This seal lies between an actuator's body and its end cover. It must close the bore and a small air hole beside it against the outside; the two carry the same air.

- Groove in the cover: 2.3 mm wide and 1.4 mm deep, on a 46 mm circle about the bore axis.
- The groove joins two round recesses of the same depth, 7.3 mm across, at 20.55 mm to either side and 14.93 mm above the axis.
- The body's 3.2 mm air hole faces one of these recesses, left or right depending on the end. Air must pass through freely.
- From each recess a notch in the cover leads this air under the seal into the cover's chamber. It is 5 mm deep from the joint face and 2.5 mm wide where the seal bridges it.
- The cover is lowered with its groove facing down, and the seal must not drop out.
- 10 bar, greased, −20 to +80 °C.
- Two per actuator, 20,000 a year.

Two separate seals would meet where groove and recess join, and leak there. One moulded piece avoids that: a ring with an eyelet on each side, so the same gasket serves both ends.

NBR suits greased air service in this temperature range. The cord is 1.8 mm, which the 1.4 mm groove squeezes by 22%. It fills about 79% of the groove's section, so the rubber has somewhere to go and the cover still seats on metal.

The ring is made on a 45.2 mm circle, smaller than the groove's 46. Its inside is then 43.4 mm against an inner wall of 43.7, and this slight stretch holds it in a cover that faces down. The eyelets are on 5 mm circles and leave an opening of about 3.2 mm, which narrows a little when squeezed but still passes the air.

CAD program (build123d, mm):

```python
"""Cap gasket."""

from math import cos, radians, sin
from build123d import *

PASSAGE_RADIUS = 25.4
PASSAGE_ANGLE = 36
PASSAGE_Y = PASSAGE_RADIUS * cos(radians(PASSAGE_ANGLE))
PASSAGE_RISE = PASSAGE_RADIUS * sin(radians(PASSAGE_ANGLE))
GASKET_CIRCLE, EYELET_CIRCLE, GASKET_CORD = 45.2, 5, 1.8  # stretched on to the groove's inner wall, it stays in a cap that faces down

with BuildPart() as gasket:
    Torus(GASKET_CIRCLE / 2, GASKET_CORD / 2)
    with Locations((PASSAGE_Y, PASSAGE_RISE), (-PASSAGE_Y, PASSAGE_RISE)):
        Torus(EYELET_CIRCLE / 2, GASKET_CORD / 2 - 0.02)

result = gasket.part
```
